Inside a swing-arm gearbox, the thin steel cup of a strain wave gear is screwed to the output shaft by its boss. The boss is 40 mm across with a 20 mm bore and stands 3.4 mm proud of the cup's flexing floor. Eight M5 cap screws on a 30 mm circle go through it into the shaft. A diamond-coated friction shim, 0.2 mm thick, lies between the boss and the shaft. Up to 220 N m passes by friction at that joint, so each screw is tightened to about 6.5 kN. This part lies under the screw heads and spreads their pressure over the boss. Above the boss, 12 mm is free for part and heads together. It runs in grease, and twelve are needed a year.

The friction joint works only if all eight screws keep their tension. Together they press with 52 kN at a radius of 15 mm, so 220 N m needs a friction coefficient of 0.28: the diamond-coated shim gives that, bare greasy metal at about 0.15 does not. Under an 8.5 mm head with a 5.5 mm hole there are 33 mm² of contact, and 6.5 kN presses it with 197 MPa. Soft aluminium would settle there, so I use 304 stainless, which needs no coating in the grease either.

One ring for all screws cannot turn or get lost as eight washers could. It is 42 mm outside and 18 mm inside, which leaves 3.25 mm of metal on both sides of each hole and carries the full head. It overhangs the boss by 1 mm but stays 3.4 mm above the flexing floor, so it does not hinder the cup. At 3 mm thick, with 5 mm heads on top, it uses 8 of the 12 mm. The ring is flat, so it is laser cut complete with its holes.

The part in FreeCAD (millimetres):

```python
"""Arm flexspline clamp."""

import FreeCAD as App
import Part
from FreeCAD import Vector

WAVE_25 = dict(od=85, w=10, pcd=75, pd=63.5, cup=21.8, boss=40, bore=20, boss_pcd=30, n=8, hole=5.5, boss_t=5.2, hub=21, hub_h=5.2, screw=4)
ARM_CLAMP_T = 3
CLEAR = {2: 2.4, 2.5: 2.9, 3: 3.4, 4: 4.5, 5: 5.5, 6: 6.6, 8: 9, 10: 11}

clamp = Part.makeCylinder(WAVE_25["boss"] / 2 + 1, ARM_CLAMP_T)
holes = [Part.makeCylinder(9, ARM_CLAMP_T)]
for i in range(WAVE_25["n"]):
    hole = Part.makeCylinder(CLEAR[5] / 2, ARM_CLAMP_T, Vector(WAVE_25["boss_pcd"] / 2, 0, 0))
    hole.rotate(Vector(0, 0, 0), Vector(0, 0, 1), i * 360 / WAVE_25["n"])
    holes.append(hole)
clamp = clamp.cut(holes)

result = clamp
Part.show(result)
```
